A 6 m hollow mast slides down through a fixed guide on a crane trolley, with an 8 t gripper at its foot. If the hoist ever runs past its lower limit, the top of the mast must catch on the guide and hold the gripper.

Across the mast's top you find two 5 mm walls, 990 mm wide, with outer faces 530 mm apart. Two 5 mm side plates join them, their outer faces 480 mm either side of the middle. The guide's opening is 1,010 mm wide and 610 mm deep, and its top is flat steel. On the way up the mast passes a trolley opening of 1,200 x 640 mm. Only two masts a year, so no tooling.

To catch, the mast's top must be wider than 1,010 mm; to rise, it must pass 1,200. A flat plate 1,080 mm wide rests 35 mm on the guide at each end and keeps 60 mm to the trolley.

If it catches, each end carries half of 78 kN. That acts about 42.5 mm outside the side plate. Over a depth of 546 mm and a thickness of 12 mm, the bending stress is 39,000 x 42.5 / 13,100 = 127 MPa. S355 bears that without bending for good.

The depth of 546 mm leaves a ledge of 8 mm outside each wall for a fillet weld. Over the hollow middle the plate does no work, so a window of 810 x 380 mm with 80 mm corners takes weight out.

The laser cuts outline and window together, and the edges are broken before welding.

CAD program (build123d, mm):

```python
"""Mast cap. Overhangs the sides, and lands on the guide only if the hoist runs past its lower limit."""

from build123d import *

MAST_W, MAST_D, RAIL_W, RAIL_OUT = 1000, 600, 50, 5
REAR_RAIL_T = 20
SIDE_IN = 15
MAST_T = 5
MAST_CAP_T = 12
LAND = 8
WALL_W = MAST_W - 2 * RAIL_OUT
FRONT_Y, BACK_Y = RAIL_W - MAST_D / 2, MAST_D / 2 - REAR_RAIL_T  # outer faces of the walls
BOX_D = BACK_Y - FRONT_Y
SIDE_X, SIDE_W = WALL_W / 2 - SIDE_IN, BOX_D - 2 * MAST_T
YOKE_GAP = 5
YOKE_X = MAST_W / 2 + YOKE_GAP


def flat(length, width, thickness, radius=0, holes=()):
    """A rectangular plate on z = 0, with holes (x, y, diameter)."""
    with BuildPart() as plate:
        with BuildSketch():
            RectangleRounded(length, width, radius) if radius else Rectangle(length, width)
            for d in {h[2] for h in holes}:
                with Locations(*[h[:2] for h in holes if h[2] == d]):
                    Circle(d / 2, mode=Mode.SUBTRACT)
        extrude(amount=thickness)
    return plate.part


MAST_WINDOW = (2 * (SIDE_X - MAST_T) - 140, SIDE_W - 140)
length = 2 * (YOKE_X + 35)
width = BOX_D + 2 * LAND
thickness = MAST_CAP_T
window = MAST_WINDOW
radius = 80
corner = 10

with BuildPart() as plate:
    add(flat(length, width, thickness, corner))
    with BuildSketch():
        RectangleRounded(*window, radius)
    extrude(amount=thickness, mode=Mode.SUBTRACT)

result = plate.part
```
